The status light in a driverless forklift's nose shines through a slot 241 by 12 mm, with 2 mm corner radii, in a cover of 2 mm steel, and needs a light-spreading piece that fills the slot from inside. Two M3 studs on the slot's long axis, 260 mm apart, reach 14 mm in from the cover's inner face and hold this piece, a circuit board 1.6 mm thick and nuts 4 mm high; the board carries a row of twelve LEDs 20 mm apart, which need 4 mm of free height. The truck works indoors at 0 to 50 °C, and 200 of these lights are needed a year.

The studs decide the thickness: of 14 mm, board and nut take 5.6, so the body may be 8.4 mm at most. It is 8 mm.

The acrylic must be opal, which passes the light and scatters it; clear acrylic would show twelve bare points. It is milled from sheet; at 200 a year no mould is needed. The body is 274 by 22 mm, wider than the slot all round, so it closes the gap from behind. A raised bar, 240 by 11 mm, goes through the slot with 0.5 mm of play at each edge and stands 0.5 mm proud of the cover.

A pocket 4 mm deep and 244 by 14 mm makes room for the LEDs. It leaves 6.5 mm of acrylic in front of them, which helps to blend the separate points. The stud holes are 4.5 mm, which leaves 0.75 mm of play round each stud, more than the bar's 0.5 mm, so that the slot places the bar and not the studs.

CAD program (CadQuery, mm):

```python
"""Front diffuser."""

import cadquery as cq

CLEAR = {3: 3.4, 4: 4.5, 5: 5.5, 6: 6.6, 8: 9, 10: 11, 12: 13.5}
COVER = 2
BAR_WIDTH = 11
FRONT_BAR = 240
DIFFUSER = 8
LED_ROOM = 4
STUD_OUT = 10


def bar_length(length):
    return length + 2 * STUD_OUT + 14


length = FRONT_BAR

lip = (
    cq.Workplane("XY")
    .rect(length, BAR_WIDTH)
    .extrude(-COVER - 0.5)
    .edges("|Z")
    .fillet(2)
)

led_pocket = (
    cq.Workplane("XY", origin=(0, 0, DIFFUSER))
    .rect(length + 4, 14)
    .extrude(-LED_ROOM)
    .edges("|Z")
    .fillet(4)
)

stud_holes = (
    cq.Workplane("XY")
    .rarray(length + 2 * STUD_OUT, 1, 2, 1)
    .circle(CLEAR[4] / 2)
    .extrude(DIFFUSER)
)

diffuser = (
    cq.Workplane("XY")
    .rect(bar_length(length), 22)
    .extrude(DIFFUSER)
    .edges("|Z")
    .fillet(3)
    .union(lip)
    .cut(led_pocket)
    .cut(stud_holes)
)

result = diffuser
```
